- Seats an acoustic modem on the deck of an underwater vehicle, so that it can't shift and can be taken off by cutting one cable tie.
- Datum: centre of the modem's footprint, on the deck plate's top face.
- Modem: 98 × 44 mm, 42 mm high, 0.24 kg. The two corners at the +x end have a 20 mm radius. The lowest connector on the −x end starts 10 mm above its base. The top 20 mm of the last 25 mm at the +x end is the transducer and must stay uncovered.
- Tie: 4.8 × 1.2 mm, round the modem at x = 0.
- Deck plate: M4 screws come up at x = ±26, y = 0, standing 5 mm proud.
- Loads: handling knocks; drag is under 1 N.
- Pool water and sun.
- Quantity: one a year.

With one to make and small loads, I print it in PA12, which needs no tool for the rounded end and the strap passage.

It is a shallow tray that follows the modem's outline with 0.3 mm of play. The rounded end lets the modem in one way round only. The floor is 6 mm thick, just enough for M4 inserts of the same length, so the screws come from below and nothing stands up under the modem.

The walls end 14 mm above the deck, 8 mm above the modem's base. That locates it, passes 2 mm under the lowest connector and leaves the transducer free.

The tie runs through a passage 5.8 mm wide and 1.7 mm high under the floor and comes up through slots in both side walls. It therefore pulls the modem straight down and can't slide along it.

The part in build123d (millimetres):

```python
"""Modem cradle."""

from build123d import *

BOTH = (1, -1)
MODEM = (98, 44, 42)
STRAP_X = 0
CRADLE_FLOOR, CRADLE_WALL, CRADLE_H, CRADLE_BOLT_X, STRAP = 6, 3, 14, 26, (4.8, 1.2)


def on(place, points, z=0.0):
    return [place * Pos(x, y, z) for x, y in points]


HERE = Location()
BASE, HANGING = (Align.CENTER, Align.CENTER, Align.MIN), (Align.CENTER, Align.CENTER, Align.MAX)


def drilled(places, d, depth):
    with Locations(*places):
        Cylinder(d / 2, depth, align=HANGING, mode=Mode.SUBTRACT)


CRADLE_BOLTS = [(s * CRADLE_BOLT_X, 0) for s in BOTH]


def modem_face(by=0.0):
    with BuildSketch() as face:
        Rectangle(MODEM[0] + 2 * by, MODEM[1] + 2 * by)
        fillet(face.vertices().group_by(Axis.X)[-1], MODEM[1] / 2 + by - 2)
    return face.sketch


with BuildPart() as cradle:
    extrude(modem_face(CRADLE_WALL), CRADLE_H)
    extrude(Pos(0, 0, CRADLE_FLOOR) * modem_face(0.3), CRADLE_H, mode=Mode.SUBTRACT)
    with Locations((STRAP_X, 0, 0)):  # the strap passes under the floor and up through the walls
        Box(STRAP[0] + 1, 2 * MODEM[1], STRAP[1] + 0.5, align=BASE, mode=Mode.SUBTRACT)
        with GridLocations(0, MODEM[1] + 2 * CRADLE_WALL, 1, 2):
            Box(STRAP[0] + 1, 2 * CRADLE_WALL, CRADLE_H, align=BASE, mode=Mode.SUBTRACT)
    drilled(on(HERE, CRADLE_BOLTS, CRADLE_FLOOR), 5, CRADLE_FLOOR)  # M4 inserts

result = cradle.part
```
